A 3.5 cc model car engine of about 1.6 kW is cooled only by the air that reaches it under an open body. This part takes the heat from the combustion chamber insert and clamps it down. Heights are from the insert's upper face.

- Insert: 36 mm flange below 0; a 12.95 mm neck rises to +7. The plug, with an 8 mm hexagon, stands up to +15.2 and must be reached from above with a socket.
- Cylinder deck: 37 mm across, its top at -4.8.
- Four M3 x 16 screws with 5.5 mm heads on a 30 mm circle. Threads in the deck go 8.5 mm deep. Gas lifts with 1,200 N.
- Room: 70 mm across, up to +48.
- Light, as it sits highest in the car; resists mud and fuel.
- 5,000 a year.

Heat leaves through area, so this is a stack of nine fins, 57 to 61 mm across. They are 1.1 mm thick, with gaps of 4 mm, less under the dished top fin, that mud can be brushed out of. I turn it from 6061-T6 bar, since a grooving blade reaches the deepest gaps, 13.5 mm, and anodise it against fuel and dirt.

Sixteen 5 mm holes run up through the lower eight fins. They save weight and let air pass between the gaps. The lowest fin hangs on the pillars left between them, round a 42 mm recess that clears the deck.

The screw heads sit at +4 in 6.2 mm wells, which puts about 7 mm of thread in the deck. Each screw takes 300 N of gas load. The wells break slightly out of the 34 mm core. A 22 mm well in the middle admits the plug socket, and the dished top fin leads into it. The top is at +37.3.

The part in FreeCAD (millimetres):

```python
"""Cooling head. Nine fins with bevelled rims; the top one is dished, and the lowest hangs on the pillars between the vent holes.

z is measured from the crankshaft's axis; the insert's upper face, the brief's 0, is at z = 51.3."""

import FreeCAD as App
import Part
from FreeCAD import Vector
from math import cos, radians, sin

HEAD_SCREWS = [(15 * cos(radians(a)), 15 * sin(radians(a))) for a in (45, 135, 225, 315)]
HEAD_SEAT = 51.3
HEAD_FOOT, HEAD_PITCH, HEAD_FIN, HEAD_TOP, TOP_ROOT, BEVEL = 46.2, 5.1, 1.1, 88.6, 85.2, 0.4
HEAD_FINS = [57.2, 58, 58.7, 59.4, 60, 60.6, 60.9, 61, 61]
HEAD_ROOTS = [46.6, 46.6, 34, 34, 34, 34, 34, 39]
TOP_RIM = [(HEAD_FINS[-1], HEAD_TOP - BEVEL), (HEAD_FINS[-1] - 2 * BEVEL, HEAD_TOP)]
DISH = [(59.4, HEAD_TOP), (29, 85.2), (22, 79), (22, 57.5), (13, 57.5), (13, HEAD_SEAT)]
SKIRT_RECESS, VENTS, VENT_D, VENT_R, VENT_TOP = 42, 16, 5, 22.6, 83.2
SCREW_HOLE, SCREW_WELL, SCREW_SEAT, FLUTE_D, FLUTE_R, FLUTE_FLOOR = 3.4, 6.2, 55.3, 4.5, 11.4, 62


def turned(contour):
    """The solid of revolution inside a contour."""
    points = [Vector(d / 2, 0, z) for d, z in contour]
    face = Part.Face(Part.makePolygon(points + points[:1]))
    return face.revolve(Vector(0, 0, 0), Vector(0, 0, 1), 360)


contour = []
for k, (d, root) in enumerate(zip(HEAD_FINS, HEAD_ROOTS)):
    z = HEAD_FOOT + k * HEAD_PITCH
    contour += [(d, z), (d, z + HEAD_FIN - BEVEL), (d - 2 * BEVEL, z + HEAD_FIN), (root, z + HEAD_FIN), (root, z + HEAD_PITCH)]

head = turned([
    (0, HEAD_FOOT),
    *contour[:-1],
    (HEAD_ROOTS[-1], TOP_ROOT),
    (HEAD_FINS[-1], HEAD_TOP - HEAD_FIN),
    *TOP_RIM,
    (0, HEAD_TOP),
])
head = head.cut(turned([(0, HEAD_TOP), *DISH, (SKIRT_RECESS, HEAD_SEAT), (SKIRT_RECESS, HEAD_FOOT), (0, HEAD_FOOT)]))

vent = Part.makeCylinder(VENT_D / 2, VENT_TOP - HEAD_FOOT, Vector(VENT_R, 0, HEAD_FOOT))
vents = [vent.rotated(Vector(0, 0, 0), Vector(0, 0, 1), k * 360 / VENTS) for k in range(VENTS)]
head = head.cut(vents)

for x, y in HEAD_SCREWS:
    head = head.cut(Part.makeCylinder(SCREW_HOLE / 2, HEAD_TOP - HEAD_FOOT, Vector(x, y, HEAD_FOOT)))
    head = head.cut(Part.makeCylinder(SCREW_WELL / 2, HEAD_TOP - SCREW_SEAT, Vector(x, y, SCREW_SEAT)))

flutes = [
    Part.makeCylinder(FLUTE_D / 2, HEAD_TOP - FLUTE_FLOOR, Vector(0, y, FLUTE_FLOOR))
    for y in (FLUTE_R, -FLUTE_R)
]
head = head.cut(flutes)

result = head.removeSplitter()
Part.show(result)
```
